A trailer's drawbar ends in a 25 mm round rod that slides fore and aft. Design the block fixed on this rod, which passes its force to the end stops and keeps it from turning. All sizes are from the rod's axis and the block's middle.

- Rod: a level 8 mm cross hole at the middle. Two 8 mm pins enter it from the sides through your block and carry guide rollers outside it.
- Stops: rings 28 mm bore, 56 mm outside, waiting 28 mm ahead and behind. The block must meet them after 8 mm. Worst force 2.8 kN.
- Left: a magnet screw, M5 x 10 with a 3.5 mm head, 23 mm above the axis. It reads against a sensor face 35 mm out, across 1.5 mm of air.
- Top: a brake striker on two M5 screws, 4 mm behind and 12 mm ahead of the middle. It overhangs forward, and the stops pass under it.
- Housing: 70 mm wide inside, from 30 mm below to 60 mm above.

Build rate: 20 a year.

The neighbours set most faces. Stops at 28 mm less 8 mm of free travel put the ends at ±20 mm. Sensor face, air gap and screw head give 35 - 1.5 - 3.5 = 30 mm for the sides. The top lies at 29 mm, so that stops of 28 mm radius clear the striker by 1 mm.

I mill the block from aluminium 6061-T6. It is light, and it does not disturb the magnet's field as steel would. It is 60 x 47 x 40 mm with a 25 mm bore, chamfered at one end.

The 8 mm cross hole goes through both sides in one line, so both pins meet the rod's hole. Each pin bears on about 16.5 mm of block: 2,800 / (2 x 16.5 x 8) = 10.6 MPa on average. The rod pushes on the pins' inner ends, about 14 mm from the middle of that length, so the pressure peaks near the bore: 10.6 x (1 + 6 x 14 / 16.5) = 65 MPa. That is about a quarter of the alloy's yield strength, so no bushes are needed.

The two top threads are 10.5 mm deep, and their drilled ends stop short of the rod's bore. The magnet's thread passes above it.

CAD program (build123d, mm):

```python
"""Carriage. Drawn with its Z ahead along the rod, its X to the left and its Y up.

The names keep the trailer's axes: here RIGHTWARD points down and ASTERN to the right;
CARRIAGE_Y is measured along X, CARRIAGE_Z and POSITION_Z along Y, CARRIAGE_SCREWS_X along Z.
"""

import math
from build123d import *

ROD_D = 25
CARRIAGE_HALF, CARRIAGE_Y, CARRIAGE_Z, CARRIAGE_SCREWS_X = 20, 30, (-18, 29), (-4, 12)
CROSS_HOLE = 8  # the roller pins are tight in the carriage and reach on into the rod at mid-height, where up-and-down bending stresses it least
POSITION_Z = 23
MAGNET_SCREW = (5, 10)


def turns(points, radii):
    """For each inner corner of a polyline: where its rounding begins, its middle, where it ends, and the angle turned."""
    out = []
    for a, b, c, r in zip(points, points[1:], points[2:], radii):
        u, v = (b - a).normalized(), (c - b).normalized()
        angle = math.acos(max(-1, min(1, u.dot(v))))
        reach = r * math.tan(angle / 2)
        middle = b + (v - u).normalized() * r * (1 / math.cos(angle / 2) - 1) if r else b
        out.append((b - u * reach, middle, b + v * reach, math.degrees(angle)))
    return out


def path(points, radii):
    """A wire of lines and tangent arcs."""
    points, edges = [Vector(p) for p in points], []
    here = points[0]
    for start, middle, end, _ in turns(points, radii):
        if (start - here).length > 1e-6:
            edges.append(Edge.make_line(here, start))
        if (end - start).length > 1e-6:
            edges.append(Edge.make_three_point_arc(start, middle, end))
        here = end
    return Wire([*edges, Edge.make_line(here, points[-1])] if (points[-1] - here).length > 1e-6 else edges)


def radius(corner):
    return corner[2] if len(corner) > 2 else 0


def outline(corners):
    """A face from its corners (u, v, radius)."""
    points = [Vector(c[0], c[1]) for c in corners]
    start = turns([points[-1], points[0], points[1]], [radius(corners[0])])[0][2]
    face = Face(path([start, *points[1:], points[0], start] if radius(corners[0]) else [*points, start], [radius(c) for c in [*corners[1:], corners[0]]]))
    return face if face.normal_at().Z > 0 else -face


def drill(at, along, d, depth, tap=0, tap_depth=0, point=True):
    """A drilled hole in the piece that is being built; a tapped one is drawn at the thread's diameter."""
    place = Plane(origin=at, z_dir=along)
    cutters = [Solid.make_cylinder(d / 2, depth, place)]
    if point:
        cutters.append(Solid.make_cone(d / 2, 0, d / 2 / math.tan(math.radians(59)), place.offset(depth)))
    if tap:
        cutters.append(Solid.make_cylinder(tap / 2, tap_depth, place))
    for cutter in cutters:
        add(cutter, mode=Mode.SUBTRACT)


def turned(profile):
    """A round piece from its half section: corners (radius, z, rounding)."""
    with BuildPart() as piece:
        with BuildSketch(Plane.XZ):
            add(outline(profile))
        revolve(axis=Axis.Z)
    return piece.part


PITCH = {3: 0.5, 4: 0.7, 5: 0.8, 6: 1, 8: 1.25}


def tapped(at, along, d, depth):
    """A blind thread, drilled three pitches deeper."""
    drill(at, along, d - PITCH[d], depth + 3 * PITCH[d], d, depth)


RIGHTWARD = Vector(0, -1, 0)
ASTERN = Vector(-1, 0, 0)
CARRIAGE_OUTLINE = [(-CARRIAGE_Y, CARRIAGE_Z[0], 2), (CARRIAGE_Y, CARRIAGE_Z[0], 2), (CARRIAGE_Y, CARRIAGE_Z[1], 2), (-CARRIAGE_Y, CARRIAGE_Z[1], 2)]

with BuildPart() as carriage:
    extrude(outline(CARRIAGE_OUTLINE), amount=CARRIAGE_HALF, both=True)
    add(turned([(0, -CARRIAGE_HALF), (ROD_D / 2, -CARRIAGE_HALF), (ROD_D / 2, CARRIAGE_HALF - 0.5), (ROD_D / 2 + 0.5, CARRIAGE_HALF), (0, CARRIAGE_HALF)]), mode=Mode.SUBTRACT)
    for x in CARRIAGE_SCREWS_X:
        tapped((0, CARRIAGE_Z[1], x), RIGHTWARD, 5, 10.5)
    drill((CARRIAGE_Y, 0, 0), ASTERN, CROSS_HOLE, 2 * CARRIAGE_Y, point=False)
    tapped((CARRIAGE_Y, POSITION_Z, 0), ASTERN, MAGNET_SCREW[0], 12)

result = carriage.part
```
